Under the boom of a tail-standing drone, one flat structure has to carry the lower fin, one landing foot and the rudder's hinge. Use y from the boom's axis towards the belly and z up from the floor. The boom ends at z 96. Two fittings on it, at z 96 to 102 and 142 to 157, have grooves 1.7 mm wide from y 5.5 to 14. The wing's slotted rear tongue takes the structure up to z 199.

The rudder hinges on a line at z 90.5, from y −123 to 127, and hangs below it. The upper fin's lower edge slopes from (−5.5, 138) to (−221, 59). The foot is a cap with a sole 1.2 mm thick; it stands at y 135.5 and may take 6.8 N in a one-footed landing. A bent wooden strip 10 mm wide will be glued along the outer edge against sideways folding. Annual need: two.

Keel, strut, post and rudder spar all lie in one plane, so I cut them as a single piece with no joints at the corners. Laser-cut plywood, 1.5 mm thick, fits the 1.7 mm grooves with room for glue. Its crossed plies, laid along spar and post, suit the members that run square to each other.

The rudder spar is 4.7 mm deep and passes just below the boom's end, so it runs unbroken from the upper fin to the post. The post is 11 mm wide and stands 3 mm clear of the rudder. A 7 mm strut runs from its top to the keel, with a 10 mm radius at the corner.

In a landing the strut is pressed with 6.8 / sin 43° = 10 N. It runs at 43° to the plies, where plywood has a stiffness of only about 2 GPa. Alone, at 146 mm long, it would fold sideways at about 1.8 N. It therefore relies on the glued edge strip. The window between the members is cut out to save weight.

The part in build123d (millimetres):

```python
"""Tail frame. Keel, lower fin's edge, lower post and the rudder's spar, in one piece.

It is drawn flat: x here is the drone's y, from the boom's axis towards the belly, y here is its z, up from the floor,
and the thickness runs along z from 0.
"""

import math
from build123d import *

BOOM_END = 96
HINGE_GAP = 1.6
FRAME_T, ROOT_Y, RUDDER_Z = 1.5, 5.5, 90.5
BAND_REAR = (-ROOT_Y, 138)
BAND_KNEE = (-221, 59)
KEEL_TOP, KEEL_FRONT_Y, KEEL_REAR_Y = 199, 34, 50
POST_Y, POST_W, POST_TOP, STRUT_W = 130, 11, 100, 7
CAP_SOLE = 1.2
KNEE_R = 10


def on_line(a, b, x):
    return x, a[1] + (b[1] - a[1]) * (x - a[0]) / (b[0] - a[0])


def nearest(sketch, *points):
    return [sketch.vertices().sort_by_distance(point)[0] for point in points]


SPAR_FOOT = RUDDER_Z + HINGE_GAP / 2
STRUT = ((KEEL_FRONT_Y, KEEL_TOP), (POST_Y + POST_W, POST_TOP))


def meet(a, b, c, d):
    """Where the lines a-b and c-d cross."""
    a, b, c, d = map(Vector, (a, b, c, d))
    return tuple(a + (b - a) * ((c - a).cross(d - c).Z / (b - a).cross(d - c).Z))[:2]


def lowered(line, by):
    return [(y, z - by) for y, z in line]


def on_band_rear(z):
    return meet(BAND_REAR, BAND_KNEE, (0, z), (1, z))


STRUT_INSIDE = lowered(STRUT, STRUT_W * math.dist(*STRUT) / (STRUT[1][0] - STRUT[0][0]))
KEEL_EDGE = (STRUT[0], (KEEL_REAR_Y, BOOM_END))
LOWER_WINDOW = [KEEL_EDGE[1], (POST_Y, BOOM_END), on_line(*STRUT_INSIDE, POST_Y), meet(*STRUT_INSIDE, *KEEL_EDGE)]

with BuildPart() as tail:
    with BuildSketch() as outline:
        Polygon((ROOT_Y, BOOM_END), on_band_rear(BOOM_END), on_band_rear(SPAR_FOOT + 1.5), (on_band_rear(SPAR_FOOT + 1.5)[0], SPAR_FOOT),
                (POST_Y, SPAR_FOOT), (POST_Y, CAP_SOLE), (POST_Y + POST_W, CAP_SOLE), STRUT[1], STRUT[0], (ROOT_Y, KEEL_TOP), align=None)
        fillet(nearest(outline, STRUT[1]), KNEE_R)
        Polygon(*LOWER_WINDOW, align=None, mode=Mode.SUBTRACT)
    extrude(amount=FRAME_T)

result = tail.part
```
